- Brakes the fold of a drone's arm, so that it sinks instead of dropping and stays folded when carried.
- Two work in each hinge, one on either side of the moving knuckle.
- Pivot pin: 5 mm.
- Knuckle: 10 mm wide, rounded to 5 mm radius about the pin. It sits midway between two anodised lugs 12.5 mm apart, whose mouths are eased for assembly.
- Drag wanted: at least 0.5 N m per hinge, through 90 degrees.
- Outdoors: dust, rain, sun, up to 45 °C.
- 800 a year.

Each side has a gap of 1.25 mm. A rubber washer squeezed into it gives drag with no spring or adjustment. I choose EPDM for sun and weather, at 70 Shore A, cut by laser from 1.5 mm sheet.

The squeeze is 0.25 mm, a sixth of the thickness. It hangs on the sheet: one sold as 1.5 mm may be 0.2 mm thinner, which leaves 0.05 mm of squeeze and under 0.2 N m per hinge. So measure each sheet before cutting, and use only what is 1.5 to 1.6 mm thick. With an outside of 9.5 mm, just within the knuckle, and a 5.2 mm hole, the area is 50 mm². At roughly 1.8 MPa that presses with 90 N. Dry rubber grips with a friction near 1 at a mean radius of 3.8 mm, so two washers give about 0.7 N m when new. Rubber kept squeezed loses about a quarter of its force over the years, which leaves 0.5 N m: just the drag wanted, with nothing to spare. Friction varies with dust and wet, so this is to be tested. Each washer is glued to the knuckle, so the sliding always happens on the smooth lug.

CAD program (CadQuery, mm):

```python
"""Drag washer."""

import cadquery as cq

PIVOT_D = 5
DRAG_D, DRAG_T = 9.5, 1.5  # rubber washers, 70 Shore A, squeezed between knuckle and lugs: 0.7 N m brake the arm and keep it folded

outside = DRAG_D
inside = PIVOT_D + 0.2
height = DRAG_T

result = cq.Workplane("XY").circle(outside / 2).circle(inside / 2).extrude(height)
```
